When a powered knee straightens or bends a paralysed leg, this piece passes the force between shin and frame, up to 820 N forward. It lies in front of a 4 mm pad whose outer face has a radius of 66 mm about the leg's axis, and is screwed from the leg's side to two lugs, 12 mm across with M4 threads, whose ends stand 72 mm in front of that axis and 13 mm to either side of the middle; a calf strap runs round its outside and has a 15.5 mm eye for each lug. Twenty a year are worn over clothing, against skin that cannot feel a pressure point.

Pressure on numb skin sets the size. A shell 116 mm high and about 87 mm wide spreads 820 N over some 7900 mm² inside its rounded rim, to a mean of roughly 0.104 N/mm², for the seconds that the peak lasts. The shin's bony crest takes more than the mean, so the skin there must be looked at after each use. The corners of its outline are rounded at 14 mm so that none digs in. The rim's inner edge is rounded to 1.5 mm all the way round: left sharp, it comes to about 50° at the sides, and can press a line through the pad into the skin.

Sintered PA12 suits a curved shell in a run of twenty, and it gives a little at the edges. The inside follows the pad's 66 mm radius. The outside has a 68 mm radius about an axis 2 mm further forward, so the wall is 4 mm in front, where the lugs pull, and thins to about 3.5 mm at the sides.

Two 14 mm bosses rise about 3 mm beyond the shell to meet the lugs. They also pass through the strap's eyes and keep it from sliding. The countersunk M4 heads sit in 9 mm wells, below the face that the pad covers.

CAD program (build123d, mm):

```python
"""Shin shell."""

import math
from build123d import *

SHIN_R = 66
SHIN_LUG_X = 13
CLEAR = {2.5: 2.9, 3: 3.4, 4: 4.5, 5: 5.5, 6: 6.6, 8: 9}
ON_BASE = (Align.CENTER, Align.CENTER, Align.MIN)
ALONG_Y = Plane.ZX


def polar(radius, angle):
    return radius * math.cos(math.radians(angle)), radius * math.sin(math.radians(angle))


def both_sides(half):
    return half + [(-x, y) for x, y in reversed(half)]


def disc(diameter, *points, bore=0):
    with BuildSketch() as sketch:
        with Locations(*(points or [(0, 0)])):
            Circle(diameter / 2)
            if bore:
                Circle(bore / 2, mode=Mode.SUBTRACT)
    return sketch.sketch


def shape(points, radius=0):
    clockwise = sum(a[0] * b[1] - b[0] * a[1] for a, b in zip(points, points[1:] + points[:1])) < 0
    with BuildSketch() as sketch:
        Polygon(*(points[::-1] if clockwise else points), align=None)
        if radius:
            fillet(sketch.vertices(), radius)
    return sketch.sketch


def sector(inner, outer, start, end):
    return disc(2 * outer, bore=2 * inner) & shape([(0, 0)] + [polar(2 * outer, start + (end - start) * k / 6) for k in range(7)])


def pad(sketch, start, end, on=Plane.XY, mode=Mode.ADD):
    extrude(on.offset(min(start, end)) * sketch, abs(end - start), dir=on.z_dir, mode=mode)


def drill(points, diameter, start, end, on=Plane.XY, sink=0):
    """Holes from start to end, with a 90 degree countersink or lead-in of diameter sink at the start."""
    mouth = on.offset(start) if end > start else Plane(on.offset(start).origin, on.x_dir, -on.z_dir)
    with Locations(mouth):
        with Locations(*[(x, y if end > start else -y) for x, y in points]):
            Cylinder(diameter / 2, abs(end - start), align=ON_BASE, mode=Mode.SUBTRACT)
            if sink:
                Cone(sink / 2, diameter / 2, (sink - diameter) / 2, align=ON_BASE, mode=Mode.SUBTRACT)


def countersunk(points, thread, start, end, on=Plane.XY):
    drill(points, CLEAR[thread], start, end, on, sink=2.24 * thread)  # ISO 10642


CALF_OFF = 2  # half the shell's thickness: the calf strap runs round the shell's outside, about an axis so far forward

lugs = [(0, -SHIN_LUG_X), (0, SHIN_LUG_X)]
with BuildPart() as shell:
    pad(Pos(0, -CALF_OFF) * sector(SHIN_R - 10, SHIN_R + CALF_OFF, 200, 340) - disc(2 * SHIN_R), -60, 60)
    pad(shape([(z, x) for x, z in both_sides([(30, -58), (44, 0), (32, 58)])], 14), -100, 0, ALONG_Y, Mode.INTERSECT)
    fillet([edge for edge in shell.edges() if abs(math.hypot(edge.center().X, edge.center().Y) - SHIN_R) < 0.01], 1.5)  # the rim's inner edge, which presses on the pad
    pad(disc(14, *lugs), -SHIN_R - 6, -SHIN_R, ALONG_Y)
    drill(lugs, 9, -50, -SHIN_R - 0.5, ALONG_Y)
    countersunk(lugs, 4, -SHIN_R - 0.5, -SHIN_R - 6, ALONG_Y)

result = shell.part
```
